- Job: the last tilting link of a robot arm. It swings ±120° in a fork and carries the tool's motor and gear.
- Datum: wrist centre; y along the tilt axis, z toward the tool.
- Fork cheeks: inner faces at y = ±37.5. Behind the axis, keep within 49.5 mm radius. Where the front reaches further out than that, keep within x = ±36.5: at 121.5° the 73 mm sleeve ahead of it lands on a rubber stop in the fork.
- Tilt gear, left: output face at y = 27.5 with a 46 mm centring rim, six M4 x 10 screws on a 34 mm circle. Its 54 mm body begins 2.5 mm further out.
- Support bearing, right: outer ring 47 mm, y = -35.5 to -28.5, fixed with retaining compound in a seat 0.02 mm wider. Motor leads leave through it.
- Tool drive: adapter face at z = 41, spigot 55 x 2 mm, eight M3 screws on a 64 mm circle from 22.5°, reaching 6.5 mm in.
- Its motor enters from the front: 38 mm square flange, body back to z = -38.
- A 4 mm gauge pin enters from the right at x = -40, z = 0.
- Peak torque 43 N m; dry, dusty hall; 1,000 a year.

The housing has to be hollow for a motor, open at the front and right, and carry two seats on one axis. A sand casting in A356 with a core gives that without hollowing a solid block.

The body is a barrel of 48 mm radius, which leaves 1.5 mm behind, with a wall of about 5 mm. The nose is 70.6 mm across, so it stays 1.2 mm clear of the stop when the sleeve lands. The barrel's sides are milled to ±35.5, 2 mm from each cheek. The front wall is 11 mm thick, so the M3 threads can be 7.5 deep and stay blind. The motor's opening clears the flange by 2 mm or more, to allow for the raw casting.

On the left a 3.5 mm web lies between the gear's output and the screw heads. At 43 N m each of the six screws carries 43 / (6 × 0.017) = 420 N, which clamping friction holds.

The two side seats need separate set-ups. A 20 mm gauge bore is cut together with the gear's pilot, and centres the work for the bearing seat.

CAD program (build123d, mm):

```python
"""Wrist housing."""

import math
from collections import namedtuple
from dataclasses import dataclass
from functools import cache
from build123d import *

def sin(angle):
    return math.sin(math.radians(angle))


def cos(angle):
    return math.cos(math.radians(angle))


def tan(angle):
    return math.tan(math.radians(angle))


def polar(radius, angle, centre=(0, 0)):
    return (centre[0] + radius * cos(angle), centre[1] + radius * sin(angle))


def ring(circle, count, start=0, centre=(0, 0)):
    """Points spaced evenly on a bolt circle."""
    return tuple(polar(circle / 2, start + 360 * k / count, centre) for k in range(count))


DRAFT, STOCK, PRINT, CORE_ROUND = 1.5, 1.5, 18, 3  # castings: draft, machining stock, length of core prints, fillets
LEAD = 0.5
FIT = 0.02
PITCH = {3: 0.5, 4: 0.7, 5: 0.8, 6: 1, 8: 1.25, 10: 1.5, 12: 1.75}
CLEAR = {3: 3.4, 4: 4.5, 5: 5.5, 6: 6.6, 8: 9, 10: 12}
MASTER_PIN = 4  # a gauge pin passes through the fork's right cheek into this housing when the tilt stands at zero
Gear = namedtuple("Gear", "size ratio output proud body flange length thick bearing cup hollow shaft stub out_circle out_count out_m circle count m grams")
J5_GEAR = Gear(17, 80, 46, 2.5, 54, 70, 26.5, 11, 9, 43, 0, 8, 8, 34, 6, 4, 62, 8, 3, 600)
J6_GEAR = Gear(14, 50, 50, 1, 58, 70, 23.5, 14, 9, 36, 0, 8, 0, 44, 8, 3, 64, 8, 3, 400)
J6_TURN = 22.5  # of the J6 unit's two bolt circles
Servo = namedtuple("Servo", "watts torque frame corners flange circle m pilot body stator brake encoder cap shaft shoulder reach sockets grams")
SERVO_80 = Servo(80, 0.25, 38, 52, 5, 45, 3, 30, 37, 48, 17, 12, 35, 8, 7.5, 14, "leads", 480)
Trunnion = namedtuple("Trunnion", "bearing flange thick spigot circle m bore seat end")
FORK_SEAT = 43
J5_FACE = FORK_SEAT + J5_GEAR.thick - J5_GEAR.length
J5_TRUNNION = Trunnion((35, 47, 7), 64, 3, 48, 56, 3, 27, FORK_SEAT, 28.5)  # bearing 6807
WRIST_R, WRIST_HALF, WRIST_WALL, WRIST_ROOM, WRIST_SEAT = 48, 35.5, 5, (-25, 21.5), 24  # the last under the J5 output screws
WRIST_GAUGE, J5_MASTER_AT = 20, (-40, 0)  # the first is bored with the J5 pilot, and centres the set-up for the bearing seat
NOSE_D = 71
NOSE_END = 41
NOSE_BORE = 55
ADAPTER_SPIGOT = 2
WAYS = {"+X": Vector(1, 0, 0), "-X": Vector(-1, 0, 0), "+Y": Vector(0, 1, 0), "-Y": Vector(0, -1, 0), "+Z": Vector(0, 0, 1), "-Z": Vector(0, 0, -1)}
SIDES = (("+Y", 1), ("-Y", -1))
CENTRE = ((0, 0),)


def spot(side, level, at=(0, 0)):
    """A point at that level along the side's axis; at gives the other two coordinates in their order."""
    place = list(at)
    place.insert("XYZ".index(side[1]), level)
    return Vector(*place)


def facing(side, level, at=(0, 0), turn=0):
    """A plane there that looks to that side, its x axis at an angle from the first of the other two."""
    return Plane(spot(side, level, at), spot(side, 0, polar(1, turn)), WAYS[side])


def inset(points, by):
    """A polygon with each edge moved inward; corner radii follow."""
    turn = math.copysign(1, sum(p[0] * q[1] - q[0] * p[1] for p, q in zip(points, (*points[1:], points[0]))))
    moved = []
    for k, (a, b, *radius) in enumerate(points):
        before, here, after = Vector(points[k - 1][:2]), Vector(a, b), Vector(points[(k + 1) % len(points)][:2])
        u, v = (here - before).normalized(), (after - here).normalized()
        step = Vector(-u.Y - v.Y, u.X + v.X) * (turn * by / (1 + u.dot(v)))
        convex = math.copysign(1, u.cross(v).Z * turn)
        moved.append((a + step.X, b + step.Y, *(max(r - by * convex, 0.5) if r else 0 for r in radius)))
    return tuple(moved)


def outline(side, level, points, radius=0):
    """A closed wire through corners (a, b) or (a, b, radius)."""
    corners, ends, edges = [spot(side, level, p[:2]) for p in points], [], []
    for k, here in enumerate(corners):
        u, v = (corners[k - 1] - here).normalized(), (corners[(k + 1) % len(corners)] - here).normalized()
        r, half = points[k][2] if len(points[k]) > 2 else radius, u.get_angle(v) / 2
        ends.append((here + u * (r / tan(half)), here + (u + v).normalized() * (r / sin(half) - r), here + v * (r / tan(half)), r))
    for k, (first, middle, last, r) in enumerate(ends):
        if (first - ends[k - 1][2]).length > 1e-6:
            edges.append(Edge.make_line(ends[k - 1][2], first))
        if r:
            edges.append(Edge.make_three_point_arc(first, middle, last))
    return Wire(edges)


def oblong(a0, a1, b0, b1, radius=0):
    return ((a0, b0, radius), (a1, b0, radius), (a1, b1, radius), (a0, b1, radius))


def centred(size, radius=0, at=(0, 0)):
    return oblong(at[0] - size[0] / 2, at[0] + size[0] / 2, at[1] - size[1] / 2, at[1] + size[1] / 2, radius)


def prism(side, start, end, points, draft=0):
    """An outline carried from one level to another, narrowing by its draft."""
    if not draft:
        return Solid.extrude(Face(outline(side, start, points)), spot(side, end - start))
    return Solid.make_loft([outline(side, start, points), outline(side, end, inset(points, abs(end - start) * tan(draft)))], ruled=True)


def parted(points, half):
    """An outline in the parting plane y = 0, drafted to both sides."""
    narrow = inset(points, half * tan(DRAFT))
    return Solid.make_loft([outline("+Y", -half, narrow), outline("+Y", 0, points), outline("+Y", half, narrow)], ruled=True)


def section_of(profile, plane=Plane.XY):
    """A half section (radius, height) about the plane's normal."""
    return Face(Wire.make_polygon([plane.from_local_coords((r, 0, z)) for r, z in profile]))


def turned(profile, plane=Plane.XY):
    return Solid.revolve(section_of(profile, plane), 360, Axis(plane.origin, plane.z_dir))


def rod(side, start, end, d, at=(0, 0), draft=0):
    """A round boss or core from one level to another, narrowing by its draft."""
    long = (end - start) * sum(WAYS[side])
    return turned(((0, 0), (d / 2, 0), (d / 2 - abs(long) * tan(draft), long), (0, long)), facing(side, start, at, 17))


@dataclass(frozen=True)
class Feature:
    """Cut from one side, between the face at level mouth and level floor."""
    name: str
    side: str
    mouth: float
    floor: float

    @property
    def depth(self):
        return abs(self.mouth - self.floor)

    def planes(self):
        return [facing(self.side, self.mouth, p, 23) for p in self.at]


@dataclass(frozen=True)
class Bore(Feature):
    """A round seat, recess or faced ring; a fit is finished to H7 and has a lead-in."""
    d: float
    at: tuple = CENTRE
    fit: bool = False
    over: float = 4

    def solids(self):
        r, lead = self.d / 2, LEAD * self.fit
        profile = [(0, -self.depth), (r, -self.depth), *([(r, -lead), (r + lead, 0)] if lead else []), (r + lead, self.over), (0, self.over)]
        return [turned(profile, plane) for plane in self.planes()]


@dataclass(frozen=True)
class Flat(Feature):
    """A flat face or pocket within an outline."""
    points: tuple

    def solids(self):
        return [prism(self.side, self.floor, self.mouth, self.points)]


@dataclass(frozen=True)
class Drilled(Feature):
    """A drilled hole; a blind one ends in the drill's point, and sink is the diameter of a countersink."""
    d: float
    at: tuple
    blind: bool = False
    reamed: bool = False
    sink: float = 0

    def solids(self):
        r, deep = self.d / 2, self.depth + (not self.blind) * 0.5
        mouth = ((r, r - self.sink / 2), (self.sink / 2 + 2, 2)) if self.sink else ((r, 2),)
        return [turned(((0, -deep - self.blind * r / tan(70)), (r, -deep), *mouth, (0, 2)), plane) for plane in self.planes()]


@dataclass(frozen=True)
class Tapped(Feature):
    """A thread, drawn at its major diameter; a blind one is drilled three pitches deeper."""
    m: float
    at: tuple
    blind: bool = True
    fine: float = 0

    @property
    def pitch(self):
        return self.fine or PITCH[self.m]

    @property
    def core(self):
        return round((self.m - self.pitch) * 20) / 20

    def solids(self):
        r, core, deep = self.m / 2, self.core / 2, self.depth + 3 * self.pitch
        end = [(0, -deep - core / tan(70)), (core, -deep), (core, -self.depth), (r, -self.depth)] if self.blind else [(0, -self.depth - 0.5), (r, -self.depth - 0.5)]
        return [turned((*end, (r, 2), (0, 2)), plane) for plane in self.planes()]

    def threads(self):
        return [{"male": False, "d": self.m, "pitch": self.pitch, "from": list(spot(self.side, self.mouth, p)), "to": list(spot(self.side, self.floor, p))} for p in self.at]


def machine(features):
    """Takes the features out of the part that is being built, one after the other."""
    for feature in features:
        add(feature.solids(), mode=Mode.SUBTRACT)


OPEN = oblong(-260, 260, -260, 600)  # a face that is cut right across


def wedge(start, end, half, wide=300):
    """The slab between two levels of z that leaves stock on both, drafted from the parting."""
    return parted(oblong(-wide, wide, start - STOCK - half * tan(DRAFT), end + STOCK + half * tan(DRAFT)), half)


def softened(solid):
    """A core's edges are rounded, so that the casting has fillets."""
    return solid.fillet(CORE_ROUND, [edge for edge in solid.edges() if edge.bounding_box().size.Y < 0.01 and abs(edge.center().Y) > 1])


@cache
def wrist_body():
    edge = WRIST_HALF + STOCK
    with BuildPart() as body:
        add(turned(((0, -edge), (WRIST_R - 3, -edge), (WRIST_R - 1, 3 - edge), (WRIST_R, 0), (WRIST_R - 1, edge - 3), (WRIST_R - 3, edge), (0, edge)), facing("+Y", 0, turn=90)))
        add(rod("+Z", 0, NOSE_END + 8, NOSE_D - 0.4))
        add(wedge(-WRIST_R - 5, NOSE_END, edge + 1), mode=Mode.INTERSECT)
    return body.part


@cache
def wrist_prints():
    half = SERVO_80.frame / 2 + 1.5
    return (rod("-Y", -15, -WRIST_HALF - PRINT, J5_TRUNNION.bearing[1] - 6, draft=DRAFT), parted(oblong(-half - 1, half + 1, 20, NOSE_END + PRINT, 3), WRIST_ROOM[1]))


@cache
def wrist_core():
    with BuildPart() as core:
        add(softened(rod("+Y", *WRIST_ROOM, 2 * (WRIST_R - WRIST_WALL))))
        add(prism("+Z", NOSE_END - 11, 60, centred((120, 120))), mode=Mode.SUBTRACT)
        add(wrist_prints())
    return core.part


WRIST_CUTS = (
    *(Flat("side face", side, way * (WRIST_HALF + 4), way * WRIST_HALF, OPEN) for side, way in SIDES),
    Bore("room for the J5 unit", "+Y", WRIST_HALF, J5_FACE + 2, J5_GEAR.body + 2, over=1),
    Bore("J5 pilot", "+Y", J5_FACE + 2, J5_FACE, J5_GEAR.output, fit=True, over=1),
    Bore("gauge bore", "+Y", J5_FACE, WRIST_ROOM[1] - 1, WRIST_GAUGE, fit=True, over=1),
    Drilled("J5 output screws", "+Y", J5_FACE, WRIST_ROOM[1], CLEAR[J5_GEAR.out_m], ring(J5_GEAR.out_circle, J5_GEAR.out_count)),
    Bore("bearing seat", "-Y", -WRIST_HALF, -J5_TRUNNION.end, J5_TRUNNION.bearing[1] + FIT, fit=True, over=1),
    Bore("bearing shoulder", "-Y", -J5_TRUNNION.end, WRIST_ROOM[0] + 1, J5_TRUNNION.bearing[1] - 3.5, over=1),
    Bore("seat of the output screws", "-Y", WRIST_ROOM[1], WRIST_SEAT, J5_GEAR.out_circle + 8, over=1),
    Drilled("J5 mastering hole", "-Y", -WRIST_HALF, 7 - WRIST_HALF, MASTER_PIN, (J5_MASTER_AT,), blind=True, reamed=True),
    Flat("nose face", "+Z", NOSE_END + 5, NOSE_END, OPEN),
    Bore("adapter pilot", "+Z", NOSE_END, NOSE_END - ADAPTER_SPIGOT - 0.5, NOSE_BORE, fit=True, over=1),
    Tapped("J6 flange screws", "+Z", NOSE_END, NOSE_END - 7.5, J6_GEAR.m, ring(J6_GEAR.circle, J6_GEAR.count, J6_TURN)),
)

with BuildPart() as wrist:
    add(wrist_body())
    add(wrist_core(), mode=Mode.SUBTRACT)
    machine(WRIST_CUTS)

result = wrist.part
```
